This shell tops a folding camera drone: it takes the battery from above, ventilates the boards below, roofs the satellite receiver and caps both rear arm hinges, outdoors up to 40 °C, 40,000 a year. Measured from the ground, the middle plane and a cross plane (x aft), the 78.4 x 25.8 mm pack, 26.2 mm wide over its guide lands at x -28 and 36, starts at x -33.1 with its base at z 20.7; its 9 mm wide hooks reach y ±15.8 at x 24.5, z 31.1; a 3.4 x 21.6 mm connector stands at x -38.1, its board screwed at y ±12.7, z 43.7; the receiver is screwed at x 51 and 63.6, y ±10.3, z 50.6. The lower shell meets it at z 38 ahead of x -8.8 and at z 10 behind x -3.2, screwed at (1.7, ±10.8), (40.2, ±9.2) and (74.2, ±16.2), the nose hood is screwed at (-45, ±11.5), and at each hinge (70.7, ±23.5) a 7.6 mm cam with 1.8 mm keys must not turn under 85 N mm. Inside the shell the rear arms swing 97° about these hinges, below z 14.8; a memory card goes in through the +y flank at x 24.8, z 10.9; and a 36 x 16.4 x 0.2 mm label lies in the bay floor at x 14.

One piece has to be bay, roof and hinge cap, and 40,000 a year pay for the mould that makes it so. ABS moulds well at 1.3 mm, takes paint and lets the satellite signal through.

The bay is 79 x 26.4 mm, which leaves the pack's walls 0.3 mm a side and its guide lands 0.1 mm. A notch in each bay wall lets the hooks under the rim, with 0.4 mm in hand. The four middle screws sit in towers sunk in the bay floor, each head on 1 mm of plastic, so they are driven from above and lie clear of the pack.

Over each hinge a ring of 7.9 mm bore, with 1.9 mm slots, takes the cam and its keys. Lead-ins let both find their place as the shell comes down. Eight slots in each flank let air to the boards. They lie across the draw, so the mould needs a slide on each side.

CAD program (CadQuery, mm):

```python
"""Upper shell."""

import math
import cadquery as cq

SIDES = (-1, 1)
UPPER_WALL = 1.3
DRAFT = 0.6  # degrees, on the moulded walls; short faces and small holes have none
SHUT_OFF = 6  # times the draft, on notches and windows where the mould's halves slide shut
SEAM_GAP = 0.15
PILOT, CLEARANCE, COUNTERBORE = 1.1, 1.7, 3.1
BOSS, TOWER = 3.3, 5.2
BELLY = 1.5
SEAM_LOW, SEAM_HIGH = 10, 38
FLANK = 17.6
FUSELAGE = [(47, FLANK, 150), (71.8, 16, 5)]
SEAM = [(-90, SEAM_HIGH, 0), (-8.8, SEAM_HIGH, 3), (-3.2, SEAM_LOW, 3), (95, SEAM_LOW, 0)]
UPPER_FRONT = -48.3
TAIL_EDGE, TAIL_TOP = (56.5, 55.5), 60
TAIL_CROWN = [(UPPER_FRONT, 11.2, 0), (47, 11.2, 100), (59, 9.6, 4)]
TAIL_ROOF = [(42, 59.3, 0), (76, 57.6, 0), (76, 70, 0), (42, 70, 0)]
VENT_PANEL = [(3.2, 22, 1.8), (36.7, 22, 1.8), (37.7, 15, 1.8), (4.2, 15, 1.8)]
VENTS, VENT_FIRST, VENT_PITCH, VENT_W, VENT_Z, VENT_SLANT = 8, 6.3, 4, 1.4, (16.9, 20.5), 0.5
BAY_FRONT, BAY_REAR, BAY_HALF, BAY_FLOOR = -33.4, 45.6, 13.2, 20.6
RIM_HIGH, RIM_LOW, RIM_LIP, RIM_INNER = 49.1, 33.4, 0.6, 16.4
RIM = [(-55, RIM_HIGH, 0), (2.5, RIM_HIGH, 2.8), (6, RIM_LOW, 2.2), (44.5, RIM_LOW, 2.2), (45, 70, 0), (-55, 70, 0)]
LEDGE = 47.9
CATCH_X, CATCH_Y, CATCH_SILL = (19, 30), 15, 29.3
PIPS = [(-32.3, RIM_HIGH), (38.7, RIM_LOW)]
LABEL_X, LABEL_L, LABEL_W, LABEL_R, LABEL_T = 14, 36, 16.4, 0.5, 0.2
BAY_SCREW, DEEP_SCREW, BAY_POST = (1.7, 10.8), (40.2, 9.2), 18.2
BLADE_X = -38.1
CONNECTOR_W = 3.4
CONNECTOR_L = 21.6
CONNECTOR_Z = 43.7
POCKET = 11
REAR_FLOOR = 4
REAR_MOUTH = 78.9
REAR_CHEEK = [(52.5, 15, 0), (62.5, 31.6, 7), (80.7, 31.6, 2), (80.7, 18.8, 6), (69, 6.5, 0)]
REAR_CHEEK_TOP, REAR_CHEEK_EDGE = 20.4, [18.6, 18.4, 17.4, 17, 18.6]
REAR_CHEEK_CROWN = [(53.7, 14.3, 0), (63.2, 30.4, 5.6), (77.4, 30.4, 0.8), (77.4, 18.4, 5), (67.6, 7.8, 0)]
REAR_CHEEK_ROUND = [0, 0, 1, 1, 0.5]  # its top edge at each corner: 0 a chamfer, 1 a round
REAR_MOUTH_FRONT = {1: (38.5, 48.5), -1: (39.5, 44.5)}  # x from and to, where the strake's lower edge (1), and the lower shell's edge beneath it (-1), sweep to a point on the seam
REAR_OPENING, OPENING_POINT = (59, 8), 3.4  # in the flank: the high end of its upper edge (x, z), and the height of its point
STRAKE = [(37, 16.5, 0), (44, 17.7, 8), (49, 20.8, 7), (70, 21.9, 0)]
STRAKE_CREST = [(40, 15.4, 0), (45.6, 17.1, 3), (48.8, 19.7, 3), (69.5, 20.9, 0)]
STRAKE_EDGE, STRAKE_TOP = [20.4, 20.5, 20.5, 18.4], (23.5, 20.3)
PIVOT_Y, REAR_PIVOT = 23.5, 70.7
SWEEP = 10
PIN_HEAD = (5.3, 1.4)
EYE_TOP = 10.75
HINGE_PLAY = 0.1
CAM_D = 7.6
CAM_KEY, SOCKET_D, SPRING_SEAT = 1.8, 10.4, 13.4
BOARD_Z = 12
BOARD_T = 1
POWER_SCREW_Y = 12.7
HOOD_SCREW = (-45, 11.5)
TAIL_SCREW = (74.2, 16.2)
CARD_X = (18.6, 31)
CARD_TOP = 11.6
GPS_Z = 48.6
GPS_MOUNTS = [(x, 10.3 * side) for x in (51, 63.6) for side in SIDES]
GROMMET_H = 3.2
MODULE_T = 0.8
CROSS = cq.Plane((0, 0, 0), (0, 0, 1), (1, 0, 0))  # for sections across x, with corners (z, -y, radius)


def lean(height):
    """How far a drafted wall leans over a height."""
    return height * math.tan(math.radians(DRAFT))


def both(half):
    """A whole plan from the corners on its +y side."""
    return half + [(x, -y, r) for x, y, r in reversed(half)]


def mirrored(values):
    """One for each corner of a whole plan, from those of its +y side."""
    return values + values[::-1]


def paired(x, y):
    return [(x, y * side) for side in SIDES]


def oblong(x0, x1, y0, y1, r=0):
    return [(x0, y0, r), (x1, y0, r), (x1, y1, r), (x0, y1, r)]


def inset(corners, by):
    """The outline moved inward; outward if by is negative."""
    around = list(zip(corners[-1:] + corners[:-1], corners, corners[1:] + corners[:1]))
    turn = math.copysign(1, sum(p[0] * q[1] - q[0] * p[1] for _, p, q in around))
    moved = []
    for before, (x, y, r), after in around:
        a = cq.Vector(before[1] - y, x - before[0], 0).normalized() * turn
        b = cq.Vector(y - after[1], after[0] - x, 0).normalized() * turn
        way = (a + b) * (by / (1 + a.dot(b)))
        moved.append((x + way.x, y + way.y, r and max(r - by * math.copysign(1, a.cross(b).z * turn), 0.3)))
    return moved


def level(corners, z, plane=cq.Plane.named("XY")):
    """A closed outline with rounded corners at the height z, or at one height for each corner."""
    heights = z if isinstance(z, list) else [z] * len(corners)
    points = [plane.toWorldCoords((x, y, h)) for (x, y, _), h in zip(corners, heights)]
    edges, bends = [], []
    for before, p, after, (_, _, r) in zip(points[-1:] + points[:-1], points, points[1:] + points[:1], corners):
        a, b = (before - p).normalized(), (after - p).normalized()
        half = a.getAngle(b) / 2
        bends.append((p + a * (r / math.tan(half)), p + (a + b).normalized() * (r / math.sin(half) - r), p + b * (r / math.tan(half))))
    for bend, following, (_, _, r) in zip(bends, bends[1:] + bends[:1], corners):
        if r:
            edges.append(cq.Edge.makeThreePointArc(*bend))
        edges.append(cq.Edge.makeLine(bend[2], following[0]))
    return cq.Wire.assembleEdges(edges)


def is_flat(face):
    """Whether the face's corners and centre lie in one plane."""
    a, b, c, *others = [v.Center() for v in face.Vertices()] + [face.Center()]
    normal = (b - a).cross(c - a).normalized()
    return all(abs((p - a).dot(normal)) < 1e-6 for p in others)


def stack(*levels):
    """Straight walls from outline to outline."""
    faces = [
        cq.Face.makeFromWires(f.outerWire()) if f.geomType() == "BSPLINE" and is_flat(f) else f
        for f in cq.Solid.makeLoft(list(levels), True).Faces()
    ]
    return cq.Workplane(obj=cq.Solid.makeSolid(cq.Shell.makeShell(faces)).fix())


def prism(plan, z0, z1, draft=1, plane=cq.Plane.named("XY")):
    """The plan at z0, drawn to z1: it narrows on the way (draft 1), widens (-1) or keeps its size (0)."""
    return stack(level(plan, z0, plane), level(inset(plan, draft * lean(abs(z1 - z0))), z1, plane))


def skin(*lofts):
    """The solid inside the walls of these lofts, with its flat ends closed."""
    walls = [face for loft in lofts for face in cq.Workplane(obj=loft).faces("not |Z").vals()]
    shell = cq.Workplane(obj=cq.Shell.makeShell(walls))
    ends = [cq.Face.makeFromWires(cq.Wire.assembleEdges(shell.edges(end).vals())) for end in ("<Z", ">Z")]
    return cq.Workplane(obj=cq.Solid.makeSolid(cq.Shell.makeShell(shell.val().Faces() + ends)).fix())


def across(profile, y0, y1):
    """A side profile drawn from y0 to y1."""
    outline = level(profile, -y0, cq.Plane.named("XZ"))
    return cq.Workplane(obj=cq.Solid.extrudeLinear(outline, [], cq.Vector(0, y1 - y0, 0)))


def placed(solid, places):
    """Copies of a solid at these places (x, y)."""
    return cq.Workplane(obj=cq.Compound.makeCompound([solid.moved(cq.Location((x, y, 0))) for x, y in places]))


def peg(d, z0, z1, places=((0, 0),), draft=1):
    """Round bosses or holes: d across at z0, drawn to z1 with a prism's draft."""
    seat, way, height = cq.Vector(0, 0, z0), cq.Vector(0, 0, math.copysign(1, z1 - z0)), abs(z1 - z0)
    if draft:
        solid = cq.Solid.makeCone(d / 2, d / 2 - draft * lean(height), height, seat, way)
    else:
        solid = cq.Solid.makeCylinder(d / 2, height, seat, way)
    return placed(solid, places)


def turned(profile):
    """A profile of corners (radius, z) turned about z."""
    return cq.Workplane("XZ").polyline(profile).close().revolve(360, (0, 0, 0), (0, 1, 0))


def screw_boss(places, root, face, depth=4.8):
    """Bosses from root to face, with a pilot hole and its lead-in."""
    way, r = math.copysign(1, root - face), PILOT / 2
    corners = [(0, depth), (r, depth), (r + lean(depth), 0.3), (r + 0.25, 0), (BOSS / 2, 0), (BOSS / 2 + lean(abs(root - face)), abs(root - face)), (0, abs(root - face))]
    return placed(turned([(x, face + way * z) for x, z in corners]).val(), places)


def screw_tower(places, skin, face):
    """Towers from the outer skin in to face."""
    return peg(TOWER, face, skin + math.copysign(0.5, face - skin), places, -1)


def tower_hole(places, skin, face):
    """Their counterbores: the screw's head bears on a floor 1 thick."""
    way, deep = math.copysign(1, skin - face), abs(skin - face) + 0.5
    corners = [(0, -0.1), (CLEARANCE / 2, -0.1), (CLEARANCE / 2, 1), (COUNTERBORE / 2, 1), (COUNTERBORE / 2 + lean(deep), deep), (0, deep)]
    return placed(turned([(x, face + way * z) for x, z in corners]).val(), places)


def pivot(side):
    """The frame of an open rear arm."""
    return cq.Location((REAR_PIVOT, side * PIVOT_Y, REAR_FLOOR), (0, 0, side * (90 - SWEEP)))


def hinge_socket(ceiling):
    """In an upper cheek: the ring over the arm's eye that keys the cam, and ribs that centre the pin's head. Each has a lead-in."""
    mouth, bore, head, slot = EYE_TOP + HINGE_PLAY, CAM_D / 2 + 0.15, (PIN_HEAD[0] + HINGE_PLAY) / 2, (CAM_KEY + HINGE_PLAY) / 2
    socket = turned([(bore + 0.35, mouth), (SOCKET_D / 2, mouth), (SOCKET_D / 2 + lean(ceiling - mouth), ceiling), (bore - lean(ceiling - mouth), ceiling), (bore, mouth + 0.35)])
    socket = socket.cut(prism(both([(mouth - 0.1, slot + 0.4, 0), (mouth + 0.35, slot, 0), (SPRING_SEAT + 0.2, slot, 0)]), -6, 6, 0, CROSS))
    rib = across([(head + 0.45, SPRING_SEAT, 0), (bore + 0.5, SPRING_SEAT, 0), (bore + 0.5, ceiling, 0), (head, ceiling, 0), (head, SPRING_SEAT + 0.45, 0)], -0.5, 0.5)
    for angle in (45, 135, 225, 315):
        socket = socket.union(rib.rotate((0, 0, 0), (0, 0, 1), angle))
    return cq.Workplane(obj=cq.Compound.makeCompound([socket.val().moved(pivot(side)) for side in SIDES]))


def body_plan(front):
    return both([(front, FLANK, 0)] + FUSELAGE)


def bay_plan(t=0):
    return inset(oblong(BAY_FRONT, BAY_REAR, -BAY_HALF, BAY_HALF, 1), -t)


def tower_form(t):
    plan, foot = inset(body_plan(UPPER_FRONT), t), SEAM_LOW - 2
    edge = [z - 0.6 * t for z in (TAIL_EDGE[0], *TAIL_EDGE, *TAIL_EDGE[::-1], TAIL_EDGE[0])]
    form = stack(
        level(inset(plan, lean(foot - SEAM_LOW)), foot),
        level(inset(plan, lean(TAIL_EDGE[0] - SEAM_LOW)), edge),
        level(both(TAIL_CROWN), TAIL_TOP - 1.15 * t),
    ).cut(across(inset(TAIL_ROOF, -t), -25, 25))
    if t:
        form = form.cut(across(inset(RIM, -RIM_LIP - t), -25, 25))
    else:
        form = form.cut(across(RIM, -25, 25)).cut(across(inset(RIM, -RIM_LIP), -RIM_INNER, RIM_INNER))
    return (
        form
        .cut(prism(bay_plan(t), BAY_FLOOR - t, 70, -1))
        .cut(prism(oblong(-55, BAY_FRONT + 3, -BAY_HALF - 0.2 - t, BAY_HALF + 0.2 + t), LEDGE - t, 52, 0))
    )


def upper_cheeks(t):
    """The rear hinges' housings, chamfered ahead and outboard and rounded behind, and the strakes that run from them to a point on the flank."""
    plan, crown = inset(both(REAR_CHEEK), t), inset(both(REAR_CHEEK_CROWN), 0.4 * t)
    edge, heights, top = inset(plan, lean(9)), mirrored([z - 0.4 * t for z in REAR_CHEEK_EDGE]), REAR_CHEEK_TOP - t
    bulges = mirrored([0.5 + 0.19 * k for k in REAR_CHEEK_ROUND])
    middle = [tuple(q + (p - q) * k for p, q in zip(a, b)) for a, b, k in zip(edge, crown, bulges)]
    levels = [level(inset(plan, lean(-2)), SEAM_LOW - 2), level(edge, heights), level(middle, [z + (top - z) * k for z, k in zip(heights, bulges)]), level(crown, top)]
    strake, crest = inset(both(STRAKE), t), inset(both(STRAKE_CREST), 0.4 * t)
    slope = [STRAKE_TOP[0] + (STRAKE_TOP[1] - STRAKE_TOP[0]) * (x - STRAKE_CREST[0][0]) / (STRAKE_CREST[-1][0] - STRAKE_CREST[0][0]) - t for x, _, _ in crest]
    return (
        skin(cq.Solid.makeLoft(levels[:2]), cq.Solid.makeLoft(levels[1:]))
        .union(stack(level(strake, SEAM_LOW - 1), level(inset(strake, lean(12)), mirrored([z - 0.4 * t for z in STRAKE_EDGE])), level(crest, slope)))
        .cut(prism(bay_plan(0.5 + t / 2), BAY_FLOOR - 0.5 - t, 25, -1))
    )


def rear_mouth():
    """Opens the rear cheeks from the seam up. Its ends lean, and its upper corners are round."""
    z, start = REAR_FLOOR + POCKET, SEAM_LOW - 3
    lead, back = REAR_MOUTH_FRONT[1]
    return across(
        [(lead, start, 0), (back, z, 2), (REAR_MOUTH - lean(SHUT_OFF * 7), z, 1.8), (REAR_MOUTH + lean(SHUT_OFF * 2), start, 0)], -45, 45
    ).intersect(prism(both([(35, 46, 0), (90, 46, 0), (90, 24.7, 0), (58, 14, 0), (35, 14, 0)]), 0, 20, 0))


def upper_pockets():
    return (
        upper_cheeks(UPPER_WALL)
        .cut(prism(oblong(30, STRAKE[2][0] + 0.5, -30, 30), 24, SEAM_LOW - 4))
        .union(rear_mouth())
        .cut(prism(inset(body_plan(30), -0.2), 23, SEAM_LOW - 4))
    )


def vent_slot(k):
    x, (low, high) = VENT_FIRST + k * VENT_PITCH - VENT_W / 2, VENT_Z
    return [(x, low, 0), (x + VENT_W, low, 0), (x + VENT_W - VENT_SLANT, high, 0), (x - VENT_SLANT, high, 0)]


def vents():
    """Each flank's eight slots in their shallow panel."""
    openings = across(VENT_PANEL, -FLANK + 0.3, -20)
    for k in range(VENTS):
        openings = openings.union(across(vent_slot(k), -15.5, -20))
    return openings.mirror("XZ", union=True)


def catch_pocket():
    """The battery's hooks catch here, under the rim."""
    return prism(oblong(*CATCH_X, -CATCH_Y, CATCH_Y), CATCH_SILL, RIM_LOW + 1, -1)


def bay_openings():
    return (
        catch_pocket()
        .union(prism(inset(oblong(LABEL_X - LABEL_L / 2, LABEL_X + LABEL_L / 2, -LABEL_W / 2, LABEL_W / 2, LABEL_R), -0.2), BAY_FLOOR - LABEL_T, BAY_FLOOR + 1, 0))
        .union(prism(inset(connector_plan(), -0.15), LEDGE - 2, LEDGE + 1, 0))
        .union(peg(CLEARANCE, LEDGE - 2, LEDGE + 1, paired(*HOOD_SCREW), 0))
        .union(tower_hole(paired(*BAY_SCREW), BAY_FLOOR, BAY_POST))
        .union(tower_hole(paired(*DEEP_SCREW), BAY_FLOOR, BOARD_Z + BOARD_T))
    )


def upper_trim():
    """What lies under the upper shell's seam; the bay hangs down into it."""
    return (
        across(SEAM + [(SEAM[-1][0], -30, 0), (SEAM[0][0], -30, 0)], -70, 70)
        .union(prism(oblong(*CARD_X, FLANK - 3, FLANK + 20), CARD_TOP, SEAM_LOW - 1, -1))  # the memory card's slot, on the right
        .cut(prism(bay_plan(UPPER_WALL + 0.3), BAY_FLOOR - 2, 45, -1))
    )


def notch_front(z, gap=0):
    """A corner on the sloping front edge of the lower shell's notch."""
    lead, back = REAR_MOUTH_FRONT[-1]
    return back + gap + (lead - back) * (z - REAR_FLOOR) / (SEAM_LOW + 3 - REAR_FLOOR), z, 0


def flank_tongues():
    """They hang from the seam into the lower shell's notches, and give the opening in each flank its rising upper edge."""
    x, z = REAR_OPENING
    return (
        prism(inset(body_plan(30), 0.02), SEAM_LOW, BELLY)
        .cut(prism(inset(body_plan(20), UPPER_WALL), SEAM_LOW, BELLY, -1))
        .intersect(across([notch_front(SEAM_LOW, SEAM_GAP), notch_front(OPENING_POINT, SEAM_GAP), (x, z, 0), (x + 0.1, SEAM_LOW, 0)], -20, 20))
    )


def connector_plan():
    return oblong(BLADE_X - CONNECTOR_W / 2, BLADE_X + CONNECTOR_W / 2, -CONNECTOR_L / 2, CONNECTOR_L / 2)


fittings = screw_boss(GPS_MOUNTS, TAIL_TOP, GPS_Z + (MODULE_T + GROMMET_H) / 2).intersect(tower_form(UPPER_WALL / 2))
for x, rim in PIPS:
    pip = cq.Solid.makeCone(1, 0.4, 0.55, cq.Vector(0, 0, rim - RIM_LIP - 0.1))
    fittings = fittings.union(placed(pip, paired(x, 15)))
for side in SIDES:  # makes up the wall behind the vents' panel
    fittings = fittings.union(prism(oblong(VENT_PANEL[0][0] - 0.5, VENT_PANEL[2][0] + 0.5, side * 16.05, side * 16.7), VENT_PANEL[2][1] - 1, RIM_LOW - 1.4, -1))
fittings = (
    fittings
    .union(screw_tower(paired(*BAY_SCREW), BAY_FLOOR, BAY_POST))
    .union(screw_tower(paired(*DEEP_SCREW), BAY_FLOOR, BOARD_Z + BOARD_T))
    .union(screw_boss(paired(BLADE_X, POWER_SCREW_Y), LEDGE - 0.3, CONNECTOR_Z, 3.6))
    .union(screw_boss(paired(*TAIL_SCREW), REAR_CHEEK_TOP - 0.9, SEAM_LOW))
    .union(flank_tongues())
    .union(hinge_socket(REAR_CHEEK_TOP - REAR_FLOOR - 0.6))
)

result = (
    tower_form(0)
    .union(upper_cheeks(0))
    .cut(tower_form(UPPER_WALL).add(upper_pockets()).add(upper_trim()))
    .union(fittings)
    .cut(bay_openings().add(vents()))
)
```
